Design the low-profile PCIe bracket for a one-port card. Datum: the board's front edge (x), its finger edge (y) and its component face (z).

The standard fixes a plate 79.2 x 18.42 x 0.86 mm, its inner face 1.02 mm ahead of the board and its top at y 68.4. It also fixes a 10.2 mm wide tongue and a top flange with a 4.4 mm notch for the chassis screw.

The board is 1.57 mm thick, with 3.2 mm holes at x 7.8, y 9.2 and 65.1. M3 x 4 screws enter from the component side through 0.5 mm washers. Behind the board there is 2.67 mm of room.

The port needs a 20 x 10.15 mm opening centred at y 48.5, z 5, with sprung contacts bearing on its edges. Cooling air should leave beside the port, but no other hole may exceed 3 mm across. Cable pulls reach 125 N. Yearly: 100,000.

Steel DC01 bends and taps well and is stiff at the fixed 0.86 mm. A progressive die does everything, tapping included. The part is then tumbled and nickel plated, which also gives the port's contacts a clean face.

Two ears, 7.5 mm wide at the screws, fold in behind the board. Relief cuts of 1 mm beside them keep the bends from tearing the plate. Sheet alone would give under two turns of M3 thread, so each ear has a collar 1 mm deep. That makes 1.86 mm, or 3.7 turns, and stands just 1.86 mm behind the board.

The vents are a honeycomb on both sides of the port, 1.8 mm across flats on a 2.7 mm pitch, with a row of seven 1.7 x 1.2 mm slots above it. Both shapes measure about 2.1 mm corner to corner. The webs between hexagons are 0.9 mm, about the sheet's thickness, which the punches need. The total open area is under 1 cm², so the vents pass only part of the air.

The model, in FreeCAD:

```python
"""Bracket.

x = 0 is the plate's inner face, 1.02 mm ahead of the board's front edge; y and z start at the brief's datum.
"""

from math import copysign, cos, radians, sin
import FreeCAD as App
import Part
from FreeCAD import Vector

BOARD_T = 1.57
SCREWS = [(7.8, 9.2), (7.8, 65.1)]
PORT_Y = 48.5
CAGE_H = 8.8
FLOOR_Z = 0.6
BRACKET_X, BRACKET_Y = -1.02, 68.4
BRACKET_L, BRACKET_W, BRACKET_T, BRACKET_R = 79.2, 18.42, 0.86, 0.5
BRACKET_LOW = -BOARD_T - BRACKET_T
BRACKET_HIGH = BRACKET_LOW + BRACKET_W
TONGUE_W, TONGUE_L = 10.2, 7.9
FLANGE_L, FLANGE_Z = 11.4, (2.8, 20.2)
NOTCH_X, NOTCH_W = -6.1, 4.4
NICK_X, NICK_D = -8.6, 2.4
EAR_W, EAR_RELIEF, COLLAR_H, THREAD = 7.5, 1, 1, 3
BEZEL_W, BEZEL_H = 20, 10.15
VENT_AF, VENT_PITCH, VENT_Y, VENT_Z = 1.8, 2.7, 11.5, (0.2, 12.35)
SQUARES, SQUARE_W, SQUARE_H = 7, 1.7, 1.2


def folded(plane, corner, end, width, t, r):
    """A strip of thickness t, bent at inside radius r, half its width to each side of the plane.

    The legs run from the outer corner to the end's two coordinates.
    """
    (u, v), (u1, v1) = corner, end
    du, dv = copysign(1, u1 - u), copysign(1, v1 - v)

    def point(a, b):
        return Vector(a, b, -width / 2)

    def on_bend(radius):
        d = r + t - radius * cos(radians(45))
        return point(u + du * d, v + dv * d)

    p = [
        point(u, v1),
        point(u, v + dv * (r + t)),
        point(u + du * (r + t), v),
        point(u1, v),
        point(u1, v + dv * t),
        point(u + du * (r + t), v + dv * t),
        point(u + du * t, v + dv * (r + t)),
        point(u + du * t, v1),
    ]
    outline = Part.Wire([
        Part.LineSegment(p[0], p[1]).toShape(),
        Part.Arc(p[1], on_bend(r + t), p[2]).toShape(),
        Part.LineSegment(p[2], p[3]).toShape(),
        Part.LineSegment(p[3], p[4]).toShape(),
        Part.LineSegment(p[4], p[5]).toShape(),
        Part.Arc(p[5], on_bend(r), p[6]).toShape(),
        Part.LineSegment(p[6], p[7]).toShape(),
        Part.LineSegment(p[7], p[0]).toShape(),
    ])
    strip = Part.Face(outline).extrude(Vector(0, 0, width))
    strip.Placement = plane
    return strip


def plate(points, t):
    """A polygon of (y, z) points, t thick behind x = 0."""
    corners = [Vector(0, y, z) for y, z in points]
    return Part.Face(Part.makePolygon(corners + corners[:1])).extrude(Vector(-t, 0, 0))


def block(y, z, width, height, t):
    """A rectangle centred on (y, z), t thick behind x = 0."""
    return Part.makeBox(t, width, height, Vector(-t, y - width / 2, z - height / 2))


def vent_field(t):
    """Honeycomb on both sides of the port; the cells are cut off at the chassis window."""
    cells = [
        (PORT_Y + VENT_Y + row * VENT_PITCH * cos(radians(30)), VENT_Z[0] + VENT_PITCH * (i + row % 2 / 2))
        for row in range(3)
        for i in range(5)
    ]
    window = Part.makeBox(
        t, BEZEL_W / 2 - 0.9, VENT_Z[1] - VENT_Z[0],
        Vector(-t, PORT_Y + BEZEL_W / 2 + 0.9, VENT_Z[0]),
    )
    radius = VENT_AF / 2 / cos(radians(30))
    hexagons = [
        plate([(y + radius * cos(radians(a)), z + radius * sin(radians(a))) for a in range(0, 360, 60)], t)
        for y, z in cells
    ]
    field = window.common(hexagons)
    return Part.Compound([field, field.mirror(Vector(0, PORT_Y, 0), Vector(0, 1, 0))])


t, r, low, high = BRACKET_T, BRACKET_R, BRACKET_LOW, BRACKET_HIGH
tip, knee, taper = BRACKET_Y - BRACKET_L, BRACKET_Y - t - r, (BRACKET_W - TONGUE_W) / 2
neck, ear_root = tip + TONGUE_L, low + t + r + 0.3

face = plate([
    (tip, low + taper), (neck, low + taper), (neck + taper, low), (knee, low), (knee, high),
    (neck + taper, high), (neck, high - taper), (tip, high - taper),
], t)
face = face.makeFillet(1.2, [
    e for e in face.Edges
    if e.BoundBox.XLength > t / 2 and e.BoundBox.YMax < tip + 0.01
])
reliefs = [
    block(y, (low + ear_root) / 2, EAR_W + 2 * EAR_RELIEF, ear_root - low, t)
    for _, y in SCREWS
]
# bezel opening, SFF-8663
bezel = block(PORT_Y, FLOOR_Z + CAGE_H / 2, BEZEL_W, BEZEL_H, t)
bezel = bezel.makeFillet(0.3, [e for e in bezel.Edges if e.BoundBox.XLength > t / 2])
squares = [
    block(PORT_Y + (i - (SQUARES - 1) / 2) * VENT_PITCH, VENT_Z[1] - SQUARE_H / 2, SQUARE_W, SQUARE_H, t)
    for i in range(SQUARES)
]
face = face.cut(reliefs).cut(bezel).cut(vent_field(t)).cut(squares)

bend = folded(
    App.Placement(Vector(0, 0, (FLANGE_Z[0] + high) / 2), App.Rotation()),
    (0, BRACKET_Y), (-2 * t - r, knee - 1), high - FLANGE_Z[0], t, r,
)

flange_y = BRACKET_Y - t
# for the chassis screw
notch = [
    Part.makeCylinder(NOTCH_W / 2, t, Vector(NOTCH_X, flange_y, high), Vector(0, 1, 0)),
    Part.makeBox(NOTCH_W, t, FLANGE_Z[1] - high + 1, Vector(NOTCH_X - NOTCH_W / 2, flange_y, high)),
]
nick = Part.makeCylinder(NICK_D / 2, t, Vector(NICK_X, flange_y, FLANGE_Z[0]), Vector(0, 1, 0))
flange = Part.makeBox(
    FLANGE_L - t - r, t, FLANGE_Z[1] - FLANGE_Z[0], Vector(-FLANGE_L, flange_y, FLANGE_Z[0])
).cut(notch)
corners = []
for e in flange.Edges:
    box = e.BoundBox
    top = box.ZMin > FLANGE_Z[1] - 0.01
    bottom = box.XMax < -FLANGE_L + 0.01 and box.ZMax < FLANGE_Z[0] + 0.01
    if box.YLength > t / 2 and (top or bottom):
        corners.append(e)
flange = flange.makeFillet(1, corners).cut(nick)

bracket = face.fuse(bend).fuse(flange)
for x, y in SCREWS:  # ears with tapped collars behind the board
    x, y0, y1 = x - BRACKET_X, y - EAR_W / 2, min(y + EAR_W / 2, knee)
    ear = folded(
        App.Placement(Vector(0, (y0 + y1) / 2, 0), App.Rotation(Vector(1, 0, 0), 90)),
        (-t, low), (x, ear_root), y1 - y0, t, r,
    )
    seat = Part.makeCylinder(EAR_W / 2, t, Vector(x, y, low))
    collar = Part.makeCylinder((THREAD + t) / 2, COLLAR_H, Vector(x, y, low - COLLAR_H))
    hole = Part.makeCylinder(THREAD / 2, 4 * t, Vector(x, y, low - 2 * t))
    bracket = bracket.fuse(ear).fuse(seat).fuse(collar).cut(hole)

result = bracket.removeSplitter()
Part.show(result)
```
